- Pivot for the rocking arm that carries a pallet robot's drive wheel and front castor.
- Datum: the inner face of the inner wall, y = 0.
- Walls: y = 0 to 6 and 177.5 to 183.5, each with a reamed 20 mm hole.
- Arm: a tube with two lined bushes, 20 mm bore and 20 mm long, at y = 6.5 to 26.5 and 157 to 177.
- Load: 6.5 kN in a hard stop, the suspension spring's push included, entering the tube at y = 72. The arm swings 3° each way.
- Retention: a 3 mm keeper plate, screwed to the outer wall's outer face. Its straight edge lies 8 mm from the pivot's axis, and it must hold the pivot endwise.
- Room: a fork's slot begins at y = 0, so nothing may stand out there. A body panel lies at y = 191.
- It must come out from the outer side for service. 400 a year.

Bending between wall and bush is the first check. The inner wall takes 61% of the load, 4.0 kN, and the bush's middle is 13.5 mm away. That gives 54 N m, or 69 MPa on a 20 mm pin, so strength is ample and wear decides the steel.

I use pre-hardened 42CrMo4 bar, turned at the ends and then ground centreless. The lined bushes need that smooth surface. The diameter is 19.95 mm, so the pin slides through both walls by hand.

The main length is 183 mm, from y = 0.5 to the outer wall's outer face. Just outside the outer wall comes a groove, 3.2 mm wide and 15 mm in diameter. The keeper's edge drops 2 mm into it and blocks movement both ways, but for 0.2 mm of play. Pushed inward by that much, a pin flush with the inner wall's face would stand 0.2 mm out into the fork's slot. This one starts 0.5 mm back, so it still ends 0.3 mm short of the slot. A 3 mm collar beyond the groove ends at y = 189.7, short of the panel.

Chamfers of 1 mm lead the pin through the bushes without cutting their lining.

The part in FreeCAD (millimetres):

```python
"""Rocker pin, drawn along z: z = 0 is the inner wall's inner face, the brief's y = 0. ARM_Y and SIDE_Y count from the robot's middle."""

import FreeCAD as App
import Part
from FreeCAD import Vector

PLAY = 0.2
ARM_Y = 342
SIDE_Y = 525.5
PIVOT_D = 20
KEEPER_T = 3
RUN = 0.05
SET_BACK = 0.5  # from the inner wall's face to the pin's end, so that the keeper's play can't push it into the fork's slot


def turned(steps, edge=0.5):
    """A round body along z from (diameter, length) steps. Its ends have lead-in chamfers."""
    points, z = [], 0
    for d, length in steps:
        points += [Vector(d / 2, 0, z), Vector(d / 2, 0, z + length)]
        z += length
    first, last = points[0].x, points[-1].x
    section = [
        Vector(0, 0, 0),
        Vector(first - edge, 0, 0),
        Vector(first, 0, edge),
        *points[1:-1],
        Vector(last, 0, z - edge),
        Vector(last - edge, 0, z),
        Vector(0, 0, z),
        Vector(0, 0, 0),
    ]
    return Part.Face(Part.makePolygon(section)).revolve(Vector(0, 0, 0), Vector(0, 0, 1), 360)


steps = [(PIVOT_D - RUN, SIDE_Y - ARM_Y - SET_BACK), (15, KEEPER_T + PLAY), (PIVOT_D - RUN, 3)]
edge = 1

piece = turned(steps, edge)

result = piece.translated(Vector(0, 0, SET_BACK))
Part.show(result)
```
